Stacked 47 mm high, this sheet forms the stator of an eight-pole servo motor with 0.87 mWb a pole, running at up to 200 Hz. The stack is wound as a loose block with twelve tooth coils by a 1.8 mm needle, then an aluminium frame bored 118 H7 is shrunk over it at 180 °C and must still grip at 100 °C; inside turns a rotor 78.5 mm across, which needs at least 0.6 mm of air all round. Plastic end insulators locate by four 2.3 mm pegs on a 110 mm circle, at 30, 150, 210 and 330 degrees from a tooth's middle, and 20,000 stacks are needed a year.

At 1.88 million sheets a year a progressive carbide die pays. It cuts bore and rim together, so they are concentric and need no grinding. I use M400-50A, 0.5 mm thick, 94 to a stack.

The rim is 118.22 mm, held to +0.05/-0.055, which gives 0.13 to 0.27 mm of shrink. Aluminium outgrows steel by 0.0014 mm per kelvin here, so the loosest pair grips to about 115 °C. The 80 mm bore leaves 0.75 mm of air.

A tooth 10 mm wide carries 0.87 x sin 60° / (10 x 47), about 1.6 T. The yoke is narrowest behind the middle of a slot, 5.3 mm, at about 1.7 T. The slot mouth is 3 mm wide so that the needle passes.

Six weld grooves hold the block together, and a 4 mm notch clocks it for winding and shrinking. These and the 2.5 mm peg holes all lie behind teeth, where the steel is deepest.

CAD program (FreeCAD, mm):

```python
"""Stator lamination."""

from math import atan2, cos, degrees, hypot, radians, sin, tan

import FreeCAD as App
import Part
from FreeCAD import Vector

BORE_D = 118                                                         # frame bore H7
SLOTS = 12
SHEET_T = 0.5
SHRINK = 0.22
STATOR_OD, STATOR_ID = BORE_D + SHRINK, 80
TOOTH_W, TIP_BACK, SLOT_FLOOR, SLOT_OPENING = 10, 41.5, 52, 3
WELD_GROOVE_D, WELDS = 3, 6
NOTCH_W, NOTCH_FLOOR = 4, 57.5                                       # clocks the pack in the winder and in the shrinking fixture
PEG_R = 55
PEG_ANGLES = (30, 150, 210, 330)
PEG_HOLE_D = 2.5


def polar(r, angle):
    return r * cos(radians(angle)), r * sin(radians(angle))


def bolt_circle(pcd, count, start):
    return [polar(pcd / 2, start + k * 360 / count) for k in range(count)]


def turned(point, angle):
    return polar(hypot(*point), degrees(atan2(point[1], point[0])) + angle)


def slope(angle):
    return tan(radians(angle))


def rounded_outline(corners):
    """A face from corners (x, y, radius)."""
    points = [Vector(x, y, 0) for x, y, _ in corners]
    arcs = []
    for i, (_, _, radius) in enumerate(corners):
        p = points[i]
        u = (points[i - 1] - p).normalize()
        v = (points[(i + 1) % len(points)] - p).normalize()
        half = u.getAngle(v) / 2
        setback = radius / tan(half)
        middle = p + (u + v).normalize() * (radius / sin(half) - radius)
        arcs.append((p + u * setback, middle, p + v * setback))
    edges = []
    for i, (start, middle, end) in enumerate(arcs):
        edges.append(Part.LineSegment(arcs[i - 1][2], start).toShape())
        edges.append(Part.Arc(start, middle, end).toShape())
    return Part.Face(Part.Wire(edges))


def slot_outline():
    """Corners (x, y, radius) of the slot that lies half a pitch from the tooth on +X."""
    half = 180 / SLOTS
    lip = lambda x: x * slope(half) - SLOT_OPENING / 2 / cos(radians(half))
    mouth = STATOR_ID / 2 - 3
    flank = [(mouth, lip(mouth), 0.5), (TIP_BACK, lip(TIP_BACK), 0.3), (TIP_BACK, TOOTH_W / 2, 0.3), (SLOT_FLOOR, TOOTH_W / 2, 0.3)]
    other = [(*turned((x, -y), 2 * half), r) for x, y, r in reversed(flank)]
    return flank + [(SLOT_FLOOR, SLOT_FLOOR * slope(half), 2)] + other


WELD_GROOVES = bolt_circle(STATOR_OD, WELDS, 0)
PEG_HOLES = [polar(PEG_R, angle) for angle in PEG_ANGLES]
STATOR_NOTCH = [(x * NOTCH_W / 2, y, 0.3) for x, y in ((-1, NOTCH_FLOOR), (1, NOTCH_FLOOR), (1, STATOR_OD / 2 + 0.8), (-1, STATOR_OD / 2 + 0.8))]

up = Vector(0, 0, SHEET_T)
slot = rounded_outline(slot_outline()).extrude(up)
notch = rounded_outline(STATOR_NOTCH).extrude(up)

lamination = Part.makeCylinder(STATOR_OD / 2, SHEET_T)
lamination = lamination.cut(Part.makeCylinder(STATOR_ID / 2, SHEET_T))
cutters = [slot.rotated(Vector(0, 0, 0), Vector(0, 0, 1), k * 360 / SLOTS) for k in range(SLOTS)]
cutters += [Part.makeCylinder(WELD_GROOVE_D / 2, SHEET_T, Vector(x, y, 0)) for x, y in WELD_GROOVES]
cutters += [Part.makeCylinder(PEG_HOLE_D / 2, SHEET_T, Vector(x, y, 0)) for x, y in PEG_HOLES]
cutters.append(notch)
lamination = lamination.cut(cutters)

result = lamination.removeSplitter()
Part.show(result)
```
